Front half of a toy robot's dart launcher, 100,000 a year. All sizes are in mm, from the drum's axis and the plane where the rear lid closes.

The drum, 32 across from 40.6 ahead, has a gear of 43.5 whose front face lies 5.1 ahead, and may slide forward by 0.2. Its rear journal, 9 across, turns in the lid. Five latch fingers, 3 wide, circle with it at 17.15 radius, their tips 34.1 ahead; each must be lifted 2.3, one at a time, 67° above the robot's left, against 4.5 N.

A motor, 20.4 × 15.4 × 25.1, lies crosswise in the plane, 33.4 below, its face 3 to the left. It drives a worm wheel on a 2 mm pin, 11.6 left and 22.7 below, reaching 8.4 ahead.

The torso offers posts 1.6 ahead at ±19.5, 19 above, and ±13, 50.4 below, and a 35.6 hole 42 ahead. The head's 18 mm neck turns on top, 24.6 above and 8.6 ahead.

One moulding should place drum, worm wheel and motor, because their distances decide the mesh. This one does so alone only at the front: the drum's gear lies close to the lid, whose journal bore, pin seat and motor cradle must keep the same distances. ABS with 1.5 mm walls is stiff enough for a 4.5 N latch.

Splitting at the motor's axis lets motor, worm and pin be laid in from behind. The drum's gear has room in a round chamber 45 mm across; the drum's rim turns in a 32.4 mm bore through the nose, and its rear journal in the lid. A 35.4 mm nose enters the torso's hole and centres the launcher, and four ears rest on the torso's posts.

The cam is a rib inside the front wall. It rises to 19.45 mm radius, which gives the 2.3 mm lift, and spans 58°. With the finger's own width that stays below the 72° between latches, so two are never lifted together.

Two small lugs stand 0.2 mm ahead of the drum's gear and stop it sliding forward. They would need slides, so windows in the sides let the mould's cavity reach them.

Two narrow rails on top carry the neck, with little rubbing area. The worm wheel's pin stands in a closed seat.

The part in CadQuery (millimetres):

```python
"""Launcher housing, as it stands in the robot: x runs to the robot's left, y to its back and z up from the floor.
The drum's axis lies at x = 0, z = 245, and the lid closes at y = 8.6."""

import math
import cadquery as cq

DRUM = (0, 245)  # x, z
WALL = 1.6
ROOT = 0.6  # at the roots of ribs and bosses
DRAFT = 1
SHELL_DRAFT = 1.5
BOSS_DRAFT = 0.6
LEAD_IN = 0.3
FIT = 0.1  # a side, between pieces that are set together
PLAY = 0.25  # on the diameter of moulded bearings
SLIP = 0.05  # round pins that lie trapped
CLEAR_D = 2.9
MODULE = 0.5
FACE = 0  # y of the torso's parting; u = x, v = z, heights toward the front


def tan(degrees):
    return math.tan(math.radians(degrees))


def polar(radius, degrees, about=(0, 0)):
    return about[0] + radius * math.cos(math.radians(degrees)), about[1] + radius * math.sin(math.radians(degrees))


def pairs(places):
    return [(s * u, v) for u, v in places for s in (1, -1)]


def inset(points, by):
    """The counter-clockwise outline moved inward."""
    flat = [cq.Vector(u, v) for u, v in points]
    moved = []
    for k, p in enumerate(flat):
        a, b = (p - flat[k - 1]).normalized(), (flat[(k + 1) % len(flat)] - p).normalized()
        q = p + cq.Vector(-a.y - b.y, a.x + b.x) * (by / (1 + a.dot(b)))
        moved.append((q.x, q.y))
    return moved


def grown(rect, by):
    """The rectangle (u0, u1, v0, v1) moved outward."""
    u0, u1, v0, v1 = rect
    return u0 - by, u1 + by, v0 - by, v1 + by


def plan(rect, r=0):
    """The rectangle about its own centre, with round corners."""
    u0, u1, v0, v1 = rect
    sketch = cq.Sketch().rect(u1 - u0, v1 - v0)
    return sketch.vertices().fillet(r) if r else sketch


def pad(y, rect, root, tip, draft=DRAFT, r=0):
    """An extrusion from the height root to tip, which narrows toward tip."""
    u0, u1, v0, v1 = rect
    plane = cq.Plane(
        origin=((u0 + u1) / 2, y - root, (v0 + v1) / 2),
        xDir=(1, 0, 0),
        normal=(0, math.copysign(1, root - tip), 0),
    )
    return cq.Workplane(plane).placeSketch(plan(rect, r)).extrude(abs(tip - root), taper=draft)


def spindle(y, at):
    """A workplane through the axis at (x, z): radius along its x, height toward the front along its y."""
    return cq.Workplane(cq.Plane(origin=(at[0], y, at[1]), xDir=(0.8, 0, 0.6), normal=(0.6, 0, -0.8)))


def turned(y, at, *profile):
    """A revolve about the axis through at, from steps (diameter, height)."""
    points = [(0, profile[0][1]), *[(d / 2, h) for d, h in profile], (0, profile[-1][1])]
    return spindle(y, at).polyline(points).close().revolve(360, (0, 0, 0), (0, 1, 0))


def peg(y, at, d, root, tip, draft=0.0):
    """A round pin or hole, d across at the height root, which narrows toward tip."""
    return turned(y, at, (d, root), (d - 2 * abs(tip - root) * tan(draft), tip))


def soft(y, rect, depth, edge, r):
    """A drafted half body with a flat top and a rounded edge."""
    u0, u1, v0, v1 = rect
    low, high = (depth - edge) * tan(SHELL_DRAFT), depth * tan(SHELL_DRAFT)
    levels = [(depth - edge, low, r - low), (depth, high, r - high), (depth, high + edge, 0.3)]  # height, inset, corner radius
    sections = []
    for t in (0, 0.2, 0.4, 0.6, 0.8, 1):
        weights = ((1 - t) ** 2, 2 * 0.71 * t * (1 - t), t**2)
        height, by, corner = [
            sum(w * level[k] for w, level in zip(weights, levels)) / sum(weights) for k in range(3)
        ]
        sections.append(plan(grown(rect, -by), corner).moved(cq.Location(cq.Vector(0, 0, height))))
    rounded = cq.Workplane("XZ", origin=((u0 + u1) / 2, y, (v0 + v1) / 2)).placeSketch(*sections).loft()
    return pad(y, rect, 0, depth - edge, SHELL_DRAFT, r).union(rounded)


NECK_FOOT = 269.6
STUB_D = 18  # the neck's lower end, which the collar clasps
PLATE_WALL = 1.4
PLATE_GAP = PLATE_WALL + 0.15  # the torso's shell lies this far behind the face of its outer plate
TRUNK_DEPTH = 36.5
CORE_DEPTH = TRUNK_DEPTH - PLATE_GAP
MOTOR_D, MOTOR_FLATS, MOTOR_L = 20.4, 15.4, 25.1  # 130 size
MOTOR_BOSS = (6.15, 1.6)
MOTOR_TABS = 7.6  # each terminal from the axis
GEAR_PIN = (2, 12)
DART_SHOULDER = 43
TIP_L = 16.2
DRUM_D = 32
DRUM_FACE = 44.6  # heights toward the front, from the torso's parting
DRUM_END = -3.5
DART_NOSE = DRUM_FACE + TIP_L + 0.7  # a dart can be pushed 0.7 past its catch
LATCH_FINGER = (17.15, 18.9)  # the cam passes under this
LATCH_CATCH = DART_NOSE - DART_SHOULDER
CAM_END = LATCH_CATCH + 3.5
CAM_AT = 67  # the cam's crest, in degrees above the robot's left
CAM_LIFT = 2.3  # 1.8 at the tooth; takes 4.5 N, and 42 mN m at the drum
WORM_GEARS = (30, 17, 85)  # worm wheel, its pinion, drum gear
WORM_D = 6
WORM_WHEEL_WAY = -63
WORM_WHEEL = polar(MODULE * (WORM_GEARS[1] + WORM_GEARS[2]) / 2, WORM_WHEEL_WAY, DRUM)
WORM_Y = 8.6  # the housing parts here
WORM_Z = WORM_WHEEL[1] - MODULE * WORM_GEARS[0] / 2 - WORM_D / 2 - 0.2
WORM_L = 10
LAUNCHER_MOTOR_X = 3
WORM_X = LAUNCHER_MOTOR_X + MOTOR_BOSS[1] + 0.3
HOUSING = WORM_Y
HOUSING_R = 24
HOUSING_FRONT = 32.8
THRUST_LUG = (20.2, 6, WALL)  # from the drum's axis, width, thickness: the drum's gear runs against two lugs, and cannot slide forward
THRUST_PLAY = 0.2
NECK_RAILS = (4.4, 5.8)  # from the centre plane: the neck's stub stands and turns on two rails on top of the housing
SHUT_OFF = 3  # degrees
NOSE_D = 35.4
PIN_FOOT = 8.4  # the worm wheel's pin stands this deep in the housing
PIN_LAND = 2.6  # the worm's pocket ends so far below the pin, whose seat in the lid is closed all round
LAUNCHER_SCREWS = pairs([(19.5, 264), (13, 194.6)])  # the arm rods' eyes pass outside the upper ears

wall = 1.5
cradle = (
    LAUNCHER_MOTOR_X - MOTOR_L - FIT,
    LAUNCHER_MOTOR_X + FIT,
    WORM_Z - MOTOR_D / 2 - FIT,
    WORM_Z + MOTOR_D / 2 + FIT,
)
gears = (WORM_X - 0.4, WORM_X + WORM_L + 1.2, WORM_Z - 4.4, WORM_WHEEL[1] - PIN_LAND)
corner_r = 0.5
tube = HOUSING_FRONT + WORM_Y
(reach, wide, thick), thrust = THRUST_LUG, DRUM_END + THRUST_PLAY
lugs = [
    (reach, HOUSING_R + 1, DRUM[1] - wide / 2, DRUM[1] + wide / 2),
    (-HOUSING_R - 1, -reach, DRUM[1] - wide / 2, DRUM[1] + wide / 2),
]

# The skin, which the mould's cavity forms
skin = (
    peg(HOUSING, DRUM, 2 * HOUSING_R, 0, tube, BOSS_DRAFT)
    .union(pad(HOUSING, grown(cradle, wall), 0, MOTOR_FLATS / 2 + wall, DRAFT, corner_r + wall))
    .union(pad(HOUSING, grown(gears, wall), 0, 8, DRAFT, corner_r + wall))
    .union(peg(HOUSING, WORM_WHEEL, 20.4, 0, 9.6, DRAFT))
)

ear_w = 7.6
for x, z in LAUNCHER_SCREWS:
    dx, dz = -0.2 * x, -4 if z > DRUM[1] else 12
    ear_plane = cq.Plane(origin=(x + dx / 2, WORM_Y, z + dz / 2), xDir=(dx, 0, dz), normal=(0, -1, 0))
    ear = (
        cq.Workplane(ear_plane)
        .rect(math.hypot(dx, dz) + ear_w, ear_w)
        .extrude(WALL)
        .edges("|Y")
        .fillet(0.47 * ear_w)
    )
    skin = skin.union(ear)

nose = (
    spindle(FACE, DRUM)
    .moveTo(0, HOUSING_FRONT - 1)
    .lineTo(NOSE_D / 2 + 1, HOUSING_FRONT - 1)
    .lineTo(NOSE_D / 2 + 1, HOUSING_FRONT)
    .lineTo(NOSE_D / 2 + 0.48, HOUSING_FRONT)
    .threePointArc((NOSE_D / 2 + 0.1406, HOUSING_FRONT + 0.1464), (NOSE_D / 2, HOUSING_FRONT + 0.5))
    .lineTo(NOSE_D / 2, CORE_DEPTH - 0.4)
    .lineTo(NOSE_D / 2 - 0.3, CORE_DEPTH - 0.1)
    .lineTo(0, CORE_DEPTH - 0.1)
    .close()
    .revolve(360, (0, 0, 0), (0, 1, 0))
)
skin = skin.union(nose)

for u0, u1 in (NECK_RAILS, (-NECK_RAILS[1], -NECK_RAILS[0])):
    skin = skin.union(pad(HOUSING, (u0, u1, DRUM[1], NECK_FOOT - FIT), 0, WORM_Y + STUB_D / 2, BOSS_DRAFT))

skin = skin.cut(
    cq.Workplane("XZ", origin=(0, WORM_Y, 0)).pushPoints(LAUNCHER_SCREWS).circle(CLEAR_D / 2).extrude(3)
)

# The room, which the core forms
chamber, deep, flat = 2 * (HOUSING_R - wall), tube - wall, MOTOR_FLATS / 2 + 0.05
room = peg(HOUSING, DRUM, chamber, 0, deep, BOSS_DRAFT).faces("<Y").edges().fillet(wall / 2)

trough = (  # round corners beside the motor's can
    cq.Workplane("XY")
    .box(80, 2 * flat, cradle[3] - cradle[2])
    .edges("|X")
    .fillet(wall)
    .translate((0, WORM_Y, WORM_Z))
)
room = room.union(pad(HOUSING, cradle, 0, flat, BOSS_DRAFT, corner_r).intersect(trough))

room = room.union(soft(HOUSING, gears, 4, ROOT, corner_r))
room = room.union(turned(HOUSING, WORM_WHEEL, (17.2, 0), (17, 5.8)).faces("<Y").edges().fillet(ROOT))
pin_d = GEAR_PIN[0] + SLIP
room = room.union(
    turned(HOUSING, WORM_WHEEL, (pin_d + 2 * LEAD_IN, 5.8), (pin_d, 5.8 + LEAD_IN), (pin_d, PIN_FOOT + SLIP))
)
room = room.union(pad(HOUSING, (-11, 11, WORM_Z + 6, WORM_Z + 16), 0, 5.6, BOSS_DRAFT))  # joins the three chambers
room = room.union(
    cq.Workplane("YZ", origin=(cradle[0] - 3, WORM_Y, WORM_Z))
    .circle((MOTOR_BOSS[0] + FIT) / 2)
    .extrude(WORM_X - cradle[0] + 3)
)
for s in (1, -1):
    tab = (cradle[0] - 3, cradle[0] + 1, WORM_Z + s * MOTOR_TABS - 1.2, WORM_Z + s * MOTOR_TABS + 1.2)
    room = room.union(pad(HOUSING, tab, 0, 2, 0))
room = room.union(peg(FACE, DRUM, DRUM_D + PLAY + 0.2, 29, 36, BOSS_DRAFT))
room = room.union(pad(HOUSING, (-11, LAUNCHER_MOTOR_X, WORM_Z + 8, WORM_Z + 16), 0, MOTOR_FLATS / 2, BOSS_DRAFT))

ramp = [(-29, -0.25), (-17, CAM_LIFT / 2 - 0.1), (-5, CAM_LIFT), (5, CAM_LIFT), (17, CAM_LIFT / 2 - 0.1), (29, -0.25)]
cam = [polar(LATCH_FINGER[0] + lift, CAM_AT + a, DRUM) for a, lift in ramp] + [
    polar(DRUM_D / 2 + 0.3, CAM_AT + a, DRUM) for a in (29, 21, 13, 4, -4, -13, -21, -29)
]
cam_root = HOUSING_FRONT - wall + 0.1
cam_wires = [
    cq.Wire.makePolygon([cq.Vector(u, -h, v) for u, v in outline], close=True)
    for h, outline in ((CAM_END, cam), (cam_root, inset(cam, -(cam_root - CAM_END) * tan(BOSS_DRAFT))))
]
room = room.cut(cq.Workplane(obj=cq.Solid.makeLoft(cam_wires, True)))
for lug in lugs:
    room = room.cut(pad(FACE, lug, thrust + thick, thrust))

# A shell is its skin less its room
result = skin.cut(room)

# the cavity passes here to form the lugs, and the latches' way stays free
window_top, window_foot = HOUSING_FRONT + 0.1, thrust + thick
for lug in lugs:
    mouth = grown(lug, (window_top - window_foot) * tan(SHUT_OFF))
    result = result.cut(pad(FACE, mouth, window_top, window_foot, SHUT_OFF))
```
